A spraying drone carries 8 litres of crop chemical in this vessel; 300 a year. Heights count from the ground, x forward from the machine's centre. Two rails hold it, their inner faces at y = ±162, with M4 screws at x ±67 and ±103, height 390, and at (−91, 375) and (92, 377). The frame above leaves room up to 455, and a pump bridge crosses below at x 123 to 165, height 300. It is filled from the tail through a cap with a 96 mm thread of 3 mm pitch, which must clear the canopy's end at x = −141. A bleed valve needs two M4 threads, 34 mm apart, on the right beside the filler. An outlet and a level sensor need 18 mm holes near the bottom, and a breather 12 mm near the top. The load is 80 N, more in a hard landing. Nothing may leak, and the pilot must see 6 and 8 litres.

One hollow piece without seams leaks least, and rotation moulding makes it with a cheap tool that suits 300 a year. Natural polyethylene resists the chemicals and shows the level through its 3 mm wall.

Flat sides at y = ±161 meet the rails, with 1 mm left for the nuts' flanges. The belly rises toward the front, over the pump bridge. From its middle a narrow sump drops to 190 mm above ground. With the outlet 24 mm above its floor, about 0.1 litre stays behind, and the pump still draws when the machine tilts. A snout at the tail carries the filler neck, 96 mm across and leaning back 12°, clear of the canopy.

Fourteen blind pockets take the nuts, which are set in hot. The wall closes over each pocket, so no screw goes through to the liquid. Grooves at the rear corners mark 6 and 8 litres. They run out sideways, the way the mould opens. The tank holds more than 8 litres, so the upper mark has to be obeyed.

The model, in build123d:

```python
"""Tank. Here z counts from the underside of the sump, 190 mm above the ground; only the heights in TANK_SCREWS and KNOBS count from the ground. x and y are the machine's."""

import math
from build123d import *

CUT = Mode.SUBTRACT
EAR_X = 85
TANK_SCREWS = [(side * EAR_X + dx, 390) for side in (-1, 1) for dx in (-18, 18)]
KNOBS = [(-91, 375), (92, 377)]
TANK_Z, TANK_WALL, TANK_BLEND, TANK_SIDE, SNOUT_SIDE = 190, 3, 12, 161, 60
TANK = [
    [(40, 12, 0), (66, 20, 68), (140, 96, 128), (156, 110, 146), (156, 110, 176), (116, 76, 242), (96, 34, 252)],
    [(36, 28, 0), (60, 44, 68), (120, 140, 127), (125, TANK_SIDE, 148), (122, TANK_SIDE, 220), (104, 100, 246), (86, 58, 252)],
    [(24, 30, 0), (40, 46, 68), (66, 140, 112), (64, TANK_SIDE, 142), (58, TANK_SIDE, 220), (56, 100, 246), (52, 58, 252)],
    [(14, 30, 0), (24, 46, 68), (36, 140, 109), (38, TANK_SIDE, 142), (38, TANK_SIDE, 200), (32, 100, 239), (28, 58, 252)],
    [(2, 30, 0), (-4, 46, 68), (-28, 140, 110), (-30, TANK_SIDE, 142), (-34, TANK_SIDE, 200), (-28, 100, 239), (-24, 58, 252)],
    [(-6, 30, 0), (-18, 46, 68), (-56, 140, 118), (-58, TANK_SIDE, 142), (-56, TANK_SIDE, 220), (-52, 100, 246), (-48, 58, 252)],
    [(-14, 30, 0), (-30, 46, 68), (-116, 140, 132), (-124, TANK_SIDE, 150), (-124, TANK_SIDE, 220), (-124, 100, 246), (-100, 58, 252)],
    [(-20, 29, 0), (-36, 43, 68), (-134, 96, 128), (-146, 112, 148), (-146, 112, 216), (-138, 80, 238), (-112, 48, 252)],
    [(-24, 27, 0), (-41, 38, 68), (-146, 50, 122), (-152, SNOUT_SIDE, 148), (-152, SNOUT_SIDE, 216), (-148, 50, 232), (-118, 36, 252)],
    [(-27, 23, 0), (-44, 31, 68), (-200, 42, 134), (-224, SNOUT_SIDE, 160), (-242, SNOUT_SIDE, 204), (-238, 50, 215), (-124, 24, 252)],
    [(-28, 18, 0), (-45, 22, 68), (-214, 18, 138), (-246, 26, 168), (-274, 26, 200), (-266, 22, 210), (-126, 12, 252)],
]
NECK_AT = (-210, 0, 220)
NECK_TILT = 12
NECK_D = 96
NECK_H = 32
VALVE_AT, VALVE_EARS = (-188, 178), (-17, 17)
BREATHER_X, BREATHER_UP, OUTLET_H, LEVEL_H, PORT_D = -98, 0.6, 24, 34, 12
TANK_NUT_D = 7
TANK_NUT_L = 12
TANK_NUT_DOME = 3
BOSS_D = 18
TICKS, TICK_W, TICK_DEPTH = (162.5, 182), 2, 0.5  # the levels of six and eight litres


def level(z):
    return Plane.XY.offset(z)


def outline(points, plane=Plane.XY, corner=0):
    """Sketch of a polygon with rounded corners."""
    if sum(a[0] * b[1] - a[1] * b[0] for a, b in zip(points, [*points[1:], points[0]])) < 0:
        points = points[::-1]
    with BuildSketch(plane) as sketch:
        Polygon(*points, align=None)
        if corner:
            fillet(sketch.vertices(), corner)
    return sketch.sketch


def discs(centres, d, plane=Plane.XY):
    with BuildSketch(plane) as sketch:
        with Locations(*centres):
            Circle(d / 2)
    return sketch.sketch


def rod(d, start, end, mode=Mode.ADD):
    way = Vector(end) - Vector(start)
    extrude(discs([(0, 0)], d, Plane(start, z_dir=way)), way.length, mode=mode)


def bosses(centres, d, z0, z1):
    extrude(discs(centres, d, level(z0)), z1 - z0)


def creased_body(half, blend, wall=0.0):
    """A solid skinned over crease lines, with each crease rounded over blend. With wall: the room inside it."""
    def eased(before, point, after):
        near = [point + (other - point) * min(blend / (other - point).length, 0.42) for other in (before, after)]
        return [near[0], point, near[1]]

    def inward(i, j):
        facets = []
        for di in (-1, 1):
            for dj in (-1, 1):
                if 0 <= j + dj < len(net[0]):
                    facets.append(((net[i][j + dj] - net[i][j]).cross(net[(i + di) % len(net)][j] - net[i][j]) * di * dj).normalized())
        mean = sum(facets, Vector()).normalized()
        return mean * (wall * len(facets) / sum(mean.dot(facet) for facet in facets))

    creases = [[Vector(p) for p in row] for row in half] + [[Vector(x, -y, z) for x, y, z in row] for row in reversed(half)]
    rings = [[p for k in range(len(ring)) for p in eased(ring[k - 1], ring[k], ring[(k + 1) % len(ring)])] for ring in zip(*creases)]
    net = [[line[0], *(p for k in range(1, len(line) - 1) for p in eased(*line[k - 1:k + 2])), line[-1]] for line in zip(*rings)]
    if wall:
        net = [[point + inward(i, j) for j, point in enumerate(line)] for i, line in enumerate(net)]
        for j in (0, -1):  # both end rings stay flat
            a, b, c = (creases[k][j] for k in (0, len(half) - 1, -1))
            normal = (b - a).cross(c - a).normalized() * (1 if j == 0 else -1)
            for line, point in zip(net, rings[j]):
                line[j] = line[j] + normal * (wall - (line[j] - a).dot(normal)) if j == 0 else point + normal * wall
    net.append(net[0])
    around = [span for k in range(0, len(net) - 1, 3) for span in (slice(k, k + 3), slice(k + 2, k + 4))]
    upward = [span for k in range(0, len(net[0]), 3) for span in (slice(k, k + 2), slice(k + 1, k + 4))][:-1]
    skin = [Face.make_bezier_surface([line[v] for line in net[u]]) for u in around for v in upward]
    ends = [Face(Wire([Edge.make_bezier(*(line[j] for line in net[u])) for u in around])) for j in (0, -1)]
    return Solid(Shell(skin + ends)).fix()


def end_wall(crease, y, height):
    """Plane on the lowest facet of a body's front or rear wall, its normal pointing out."""
    (x0, _, z0), (x1, _, z1) = crease[:2]
    out = Vector(z1 - z0, 0, x0 - x1) * math.copysign(1, x0)
    return Plane((x0 + (x1 - x0) * (height - z0) / (z1 - z0), y, height), x_dir=(0, 1, 0), z_dir=out)


def along(plane, distance):
    return plane.origin + plane.z_dir * distance


OUTLET_SEAT, LEVEL_SEAT = end_wall(TANK[-1], 0, OUTLET_H), end_wall(TANK[0], 0, LEVEL_H)
NECK = Plane(Pos(NECK_AT) * Rot(0, -NECK_TILT, 0))
SHOULDER = [Vector(BREATHER_X, -y, z) for _, y, z in TANK[5][4:6]]
BREATHER_SEAT = Plane(SHOULDER[0] + (SHOULDER[1] - SHOULDER[0]) * BREATHER_UP, x_dir=(1, 0, 0), z_dir=Vector(1, 0, 0).cross(SHOULDER[1] - SHOULDER[0]))
TANK_PORTS = [(OUTLET_SEAT, BOSS_D), (LEVEL_SEAT, BOSS_D), (BREATHER_SEAT, PORT_D)]
TANK_NUT_SEATS = [Plane((x, side * TANK_SIDE, z - TANK_Z), z_dir=(0, side, 0)) for side in (-1, 1) for x, z in TANK_SCREWS + KNOBS]
TANK_NUT_SEATS += [Plane((VALVE_AT[0] + dx, -SNOUT_SIDE, VALVE_AT[1]), z_dir=(0, -1, 0)) for dx in VALVE_EARS]


def tank_body(wall=0.0, neck=NECK_H):
    return creased_body(TANK, TANK_BLEND, wall).fuse(Solid.make_cylinder(NECK_D / 2 - wall, neck + 20, NECK.offset(-20)))


def tank_ticks():
    """Level marks on both rear corners; each runs out at the side, the way that the mould opens."""
    side, rear = (Vector(row[3][:2]) + (Vector(row[4][:2]) - Vector(row[3][:2])) / 2 for row in TANK[6:8])
    run = rear - side
    deep = Vector(-run.Y, run.X).normalized() * TICK_DEPTH
    corners = [side + run * share + deep * depth for share, depth in ((-0.1, 1), (0.6, 1), (0.6, -4), (-0.1, -4))]
    with BuildPart() as ticks:
        for z in TICKS:
            for hand in (1, -1):
                extrude(outline([(p.X, hand * p.Y) for p in corners], level(z)), TICK_W / 2, both=True)
    return ticks.part


def tank_nut_pockets(cover=0.0):
    """The blind pockets for the nuts. With cover: the bosses that the wall forms over them, so that no hole goes through."""
    with BuildPart() as pocket:
        bosses([(0, 0)], TANK_NUT_D + 2 * cover, -TANK_NUT_L - cover, 1)
        fillet(pocket.edges().group_by(Axis.Z)[0], TANK_NUT_DOME + cover)
    return [Location(seat) * pocket.part for seat in TANK_NUT_SEATS]


pockets, covers = tank_nut_pockets(), tank_nut_pockets(TANK_WALL)
with BuildPart() as ports:
    for seat, d in TANK_PORTS:
        rod(d, along(seat, 1), along(seat, -TANK_WALL - 2))
with BuildPart() as room:
    add(tank_body(TANK_WALL, NECK_H + 1))
    middles = [(edge, NECK.to_local_coords(edge @ 0.5)) for edge in room.edges().filter_by(GeomType.LINE, reverse=True)]
    fillet([edge for edge, p in middles if abs(math.hypot(p.X, p.Y) + TANK_WALL - NECK_D / 2) < 0.02 and abs(p.Z) < 12], 2.5)
    add(covers, mode=CUT)
with BuildPart() as tank:
    add(tank_body())
    add([room.part, ports.part, tank_ticks(), *pockets], mode=CUT)

result = tank.part
```
